A swinging arm over a wok holds a 24 V stirrer motor. A metal plate inside carries all loads; this lower shell encloses it. Datum: the stirrer's axis and the arm's underside; x runs to the hinge.

- The plate, 8 mm thick, lies on the floor. From x = −46 to 110 mm it spans y = −48 to 48, with 25 mm corner radii at the nose; from x = 160 to 212 it spans y = −62 to −18. Slanting edges join the two. It has M4 threads at (112, 22) and (112, −34).
- Through the floor pass a 42 mm housing at x = 0 and a silicone nozzle plug at x = 84, which measures 28.7 mm there before it is squeezed in.
- The hinge axis is at x = 240, z = 29 mm. A 25 mm shaft with a 33.4 mm sponge collar enters from +y; a snap cap needs a 42 mm hole opposite.
- A tower stands beyond x = 194, y = −12 mm. The arm swings 80 degrees past it.
- A hub has M4 threads facing the tail at (y, z) = (−40, 62), (−57, 31), (−23, 31).
- The upper cover meets it at z = 26 mm at the nose and 72 at the tail, with M3 screws at x = 15 and 65, z = 18, on the +y side.
- Oil, heat, flame class V-0; 800 yearly.

The plate inside takes the forces, so this can be a thin shell, and 800 a year pays for a mould. I choose PBT with 30% glass, grade V0: it is stiff when warm, resists oil and meets the flame class.

The wall is 2.5 mm, so it cools evenly, except along the floor's edge and up the tail's two corners: there the radii are 1 mm both inside and out, which leaves 3.5 mm on the diagonal, and those lines cool last. Upright walls lean 1 degree for the mould.

The nose is round, with a radius of 66 mm, and clears the plate. At x = 170 mm the shell steps in, and the tail stays at y = −14 mm or less, 2 mm clear of the tower. The plate runs close to the wall there: at the floor the tail's inner wall stands at y = −17.7 mm, and its 1 mm corner radius would lift a square plate edge at y = −18 by 0.3 mm. So I ask the plate's designer for a 1 mm chamfer along that lower edge: it clears the radius by 0.3 mm, and the plate lies flat. The tail's lower corner has a 29 mm radius about the hinge axis, so it keeps its distance from everything below as the arm swings.

A floor hole of 43 mm passes the housing, and one of 28.3 mm squeezes the plug by 0.4 mm. The shaft hole is 33 mm, so the sponge collar fills it. The wall holes face three ways, toward the cap, the tower and the tail, and so the mould needs three slides. The sprue stands in the floor.

CAD program (CadQuery, mm):

```python
"""Arm base."""

import math
import cadquery as cq

CLEAR = {3: 3.4, 4: 4.5, 5: 5.5, 6: 6.6, 8: 9}  # ISO 273 medium
REACH = 240
TOWER_SET = -12
PIVOT_UP, NOSE_R, ARM_H = 29, 66, 113
WALL = 2.5
DRAFT = 1  # the upright walls lean for the mould
TAIL_X, TAIL_Y, STEP_X = REACH + PIVOT_UP, TOWER_SET - 2, 170
SEAM_LOW = 26
SEAM_HIGH = 72
SEAM_X = (92, 134)
BASE_EDGE = 1
CAP_HOLE = 42
SHAFT_HOLE = 33
TAIL_SCREWS = [(-40, 62), (-57, 31), (-23, 31)]
COVER_SCREWS = [(15, 18), (65, 18)]
BASE_SCREWS = [(112, 22), (112, -34)]
HOUSING_D = 42
NOZZLE_X = 84
NOZZLE_HOLE = 28.3


def at_x(x):
    """Sketch plane (y, z) that faces +x."""
    return cq.Workplane("YZ", origin=(x, 0, 0))


def at_y(y):
    """Sketch plane (x, z) that faces the front, -y."""
    return cq.Workplane("XZ", origin=(0, y, 0))


def at_z(z):
    return cq.Workplane("XY", origin=(0, 0, z))


LEAN = math.tan(math.radians(DRAFT))
SEAM_LINE = [(-NOSE_R - 60, SEAM_LOW), (SEAM_X[0], SEAM_LOW), (SEAM_X[1], SEAM_HIGH), (TAIL_X + 60, SEAM_HIGH)]
BASE_SIDE = NOSE_R + LEAN * (SEAM_HIGH - SEAM_LOW)  # half width at the seam's upper level


def under_seam(reach=150):
    """All that lies below the seam between base and cover."""
    return (
        at_y(reach)
        .polyline([*SEAM_LINE, (SEAM_LINE[-1][0], -60), (SEAM_LINE[0][0], -60)])
        .close()
        .extrude(2 * reach)
        .edges(cq.selectors.NearestToPointSelector((SEAM_X[0], 0, SEAM_LOW)))
        .fillet(25)
        .edges(cq.selectors.NearestToPointSelector((SEAM_X[1], 0, SEAM_HIGH)))
        .fillet(20)
    )


def skin_section(z, inset):
    """The skin's outline at height z."""
    grow = LEAN * (z - SEAM_HIGH) - inset
    side, step, flank = BASE_SIDE + grow, STEP_X + grow, TAIL_Y + grow
    return (
        at_z(z)
        .moveTo(0, -side)
        .lineTo(TAIL_X + 20, -side)
        .lineTo(TAIL_X + 20, flank)
        .lineTo(STEP_X + 14, flank)
        .tangentArcPoint((step, TAIL_Y + 14), relative=False)
        .lineTo(step, BASE_SIDE - 10)
        .tangentArcPoint((STEP_X - 10, side), relative=False)
        .lineTo(0, side)
        .threePointArc((-side, 0), (0, -side))
        .close()
        .val()
    )


def base_skin(inset=0):
    """The base's outside, or what lies inset within it, carried on past the seam."""
    top = ARM_H + 10
    grow = LEAN * (top - SEAM_HIGH) - inset
    walls = cq.Solid.makeLoft([skin_section(-1, inset), skin_section(top, inset)], True)
    profile = (
        at_y(100)
        .polyline([
            (-2 * NOSE_R, inset),
            (TAIL_X - inset - LEAN * (SEAM_HIGH - inset), inset),
            (TAIL_X + grow, top + 1),
            (-2 * NOSE_R, top + 1),
        ])
        .close()
        .extrude(200)
        .edges("|Y").edges("<Z").edges(">X")
        .fillet(PIVOT_UP - inset)
    )
    return (
        cq.Workplane(obj=walls)
        .intersect(profile)
        .faces()
        .filter(lambda face: face.normalAt().z < -0.3 or face.Center().x > REACH + 20)
        .edges()
        .filter(lambda edge: edge.Center().x < REACH - 10 or edge.BoundingBox().ylen < 10)
        .fillet(BASE_EDGE)
    )


pivot = [(REACH, PIVOT_UP)]
base = (
    base_skin()
    .cut(base_skin(WALL))
    .intersect(under_seam())
    .cut(at_z(0).circle((HOUSING_D + 1) / 2).extrude(WALL))
    .cut(at_z(0).pushPoints([(NOZZLE_X, 0)]).circle(NOZZLE_HOLE / 2).extrude(WALL))
    .cut(at_z(0).pushPoints(BASE_SCREWS).circle(CLEAR[4] / 2).extrude(WALL))
    .cut(at_y(-NOSE_R).pushPoints(pivot).circle(CAP_HOLE / 2).extrude(2 * WALL, both=True))
    .cut(at_y(TAIL_Y).pushPoints(pivot).circle(SHAFT_HOLE / 2).extrude(2 * WALL, both=True))
    .cut(at_y(NOSE_R).pushPoints(COVER_SCREWS).circle(CLEAR[3] / 2).extrude(2 * WALL, both=True))
    .cut(at_x(TAIL_X).pushPoints(TAIL_SCREWS).circle(CLEAR[4] / 2).extrude(2 * WALL, both=True))
)

result = base
```
